A drum-shaped parts feeder needs its outer shell, 300 a year, easy to wipe and stiff enough to be leaned on. With heights from the table, it stands in a groove 2.5 mm wide at mean radius 254.2 mm whose bottom is at 10.7, and bears on a rim of radius 253.5 whose top is at 275; M4 threads wait in the rim at height 256 at 0, 45, 90, 135, 225, 270 and 315°, in columns at 135 and 225° at heights 40 to 200 in steps of 40, and at 45° at height 40 for an earth bond. A control panel fills the front round 180° up to 225.5, a separate skin will lie outside this one from 132.5 to 227.5°, up to 242 and, over the last 8.5° at each edge, up to 275, and a servo driver near 270° must lose its heat low down.

One sheet of 304, 1.52 mm thick, is laser cut flat with all its holes, rolled to 255 mm outside radius and polished. Stainless needs no paint that parts and hands would wear off.

The full-height part runs 275° round the drum and ends at 137.5 and 222.5°. Both edges thus lie 2.5° past a row of column screws and 5° under the outer skin, so one row of screws holds both.

Above the control panel a band from 226.1 to 275 mm carries on round the rim. It stops 1.5° short of closing, a gap of 6.7 mm. That lets the skin spring open over the rim, and its screws then draw it tight, all but the band, which has none past 135°. The outer skin holds the band in: it covers the band's lower 16 mm, and its tall edge hides the gap and laps the band's free end by 2°, or 8.9 mm.

Three slots, 4.5 mm wide and 39° long, let the driver's heat out at heights of 34 to 56 mm. They are too narrow for a finger.

CAD program (FreeCAD, mm):

```python
"""Main skin. Both upright edges lie just past columns, to which one row of screws each holds them and the outer skin over them; a band runs on round the rim."""

import FreeCAD as App
import Part
from FreeCAD import Vector

CLEAR = {2.5: 2.9, 3: 3.4, 4: 4.5, 5: 5.5, 6: 6.6, 8: 9, 10: 11}
THIN = 1.52
DRUM_R = 255
RIM_TOP = 275
FRAME_R = DRUM_R - THIN
FOOT_T = 12.7
SKIN_GROOVE_DEPTH = 2
SEAM = 47.5
SEAM_LAP, BAND_GAP = 5, 1.5  # degrees: how far this skin runs under each edge of the outer one, and the gap at the end of its top band
SKIN_SCREW_Z, SEAM_SCREW_Z = 256, (40, 80, 120, 160, 200)
SKIN_SCREW_ANGLES, COLUMN_ANGLES = (270, 315, 0, 45, 90), (135, 225, 315, 45)
SEAM_ANGLES = COLUMN_ANGLES[:2]
VENT_ANGLE, VENT_HALF, VENT_Z, VENT_W = 277, 19, (36, 45, 54), 4.5
SLIDE_Z, RING_T = 243.5, 18
RING_Z = SLIDE_Z - RING_T


def turn(shape, angle):
    return shape.rotated(Vector(0, 0, 0), Vector(0, 0, 1), angle)


def sector(inner, outer, low, high, first, last):
    """A stretch of ring about z, from one angle to another."""
    points = [
        Vector(inner, 0, low),
        Vector(outer, 0, low),
        Vector(outer, 0, high),
        Vector(inner, 0, high),
        Vector(inner, 0, low),
    ]
    face = Part.Face(Part.makePolygon(points))
    return turn(face.revolve(Vector(0, 0, 0), Vector(0, 0, 1), last - first), first)


def bore(d, angle, z):
    """A round cutter that runs radially through the skin."""
    return turn(Part.makeCylinder(d / 2, THIN + 4, Vector(FRAME_R - 2, 0, z), Vector(1, 0, 0)), angle)


def vent(z):
    """The cutters of a slot with round ends that runs round the drum."""
    r, start, end = VENT_W / 2, VENT_ANGLE - VENT_HALF, VENT_ANGLE + VENT_HALF
    return [
        sector(FRAME_R - 1, DRUM_R + 1, z - r, z + r, start, end),
        bore(VENT_W, start, z),
        bore(VENT_W, end, z),
    ]


SKIN_END, PANEL_TOP = 180 - SEAM + SEAM_LAP, RING_Z + 0.6
BAND_END = 360 - SKIN_END - BAND_GAP

# The skin and its band in one piece, then the opening below the band
low = FOOT_T - SKIN_GROOVE_DEPTH
shell = sector(FRAME_R, DRUM_R, low, RIM_TOP, -SKIN_END, BAND_END)
shell = shell.cut(sector(FRAME_R - 1, DRUM_R + 1, low - 1, PANEL_TOP, SKIN_END, BAND_END + BAND_GAP / 2))

# Screw holes
screws = [(a, SKIN_SCREW_Z) for a in SKIN_SCREW_ANGLES]
screws.append((COLUMN_ANGLES[3], SEAM_SCREW_Z[0]))
screws += [(a, z) for a in SEAM_ANGLES for z in (*SEAM_SCREW_Z, SKIN_SCREW_Z)]
shell = shell.cut([bore(CLEAR[4], a, z) for a, z in screws])

# Vents
for z in VENT_Z:
    shell = shell.cut(vent(z))

result = shell
Part.show(result)
```
